Two battery packs of a drone, each 170 x 65 x 60 mm and 1.35 kg, lie side by side on this floor, with their centres 33.5 mm either side of the middle. It rests on two bars whose inner edges are 123 mm apart, with M3 threads at 64.8 mm to each side and 96 mm fore and aft of the centre; the box is 136 mm wide inside and 224 mm long. A 20 mm wide strap, 1.5 mm thick, goes lengthwise round each pack and under the floor, landings reach 2 g, weight and price both matter, and 150 are needed a year.

Landing at 2 g, the packs press with 2 x 1.35 x 9.81 x 2 = 53 N, spread over a 123 mm span. A 2 mm phenolic sheet stays near 20 MPa even if each 16 mm rib between its windows carries its own 48 mm of pack, so dearer carbon plate would gain little here.

The sheet is 135.6 x 223.6 mm, which leaves 0.2 mm of play on each side in the box. Four 3.2 mm holes meet the bars' threads.

Each strap passes down through a slot 3.5 mm wide at either end of its pack. The slots' centres are 173.5 mm apart, so the strap lies close against the 170 mm pack and stops it sliding. Six rounded windows of 34 x 32 mm take out weight under the packs and leave ribs between them. Outline, slots and windows all go straight through, so the router cuts everything in one clamping.

The model, in CadQuery:

```python
"""Box floor."""

import cadquery as cq

SHEET = 2
M3_CLEAR = 3.2
BOX_W = 140
BOX_L = 224
BAR = 6.35
BAR_X = BOX_W / 2 - SHEET - BAR / 2
FLOOR_Y = 96
PACK = (65, 170, 60)
PACK_X = 33.5
STRAP_W = 20
FLOOR_HOLES = [(x, y) for x in (-BAR_X, BAR_X) for y in (-FLOOR_Y, FLOOR_Y)]

# lightening
windows = (
    cq.Workplane("XY")
    .rarray(2 * PACK_X, 48, 2, 3)
    .rect(34, 32)
    .extrude(SHEET)
    .edges("|Z")
    .fillet(6)
)

floor = (
    cq.Workplane("XY")
    .rect(BOX_W - 2 * SHEET - 0.4, BOX_L - 0.4)
    .extrude(SHEET)
    .edges("|Z")
    .fillet(2)
    .faces(">Z")
    .workplane(origin=(0, 0, SHEET))
    .tag("top")
    .rarray(2 * PACK_X, PACK[1] + 3.5, 2, 2)
    .slot2D(STRAP_W + 3.5, 3.5)
    .cutThruAll()
    .workplaneFromTagged("top")
    .pushPoints(FLOOR_HOLES)
    .hole(M3_CLEAR)
    .cut(windows)
)

result = floor
```
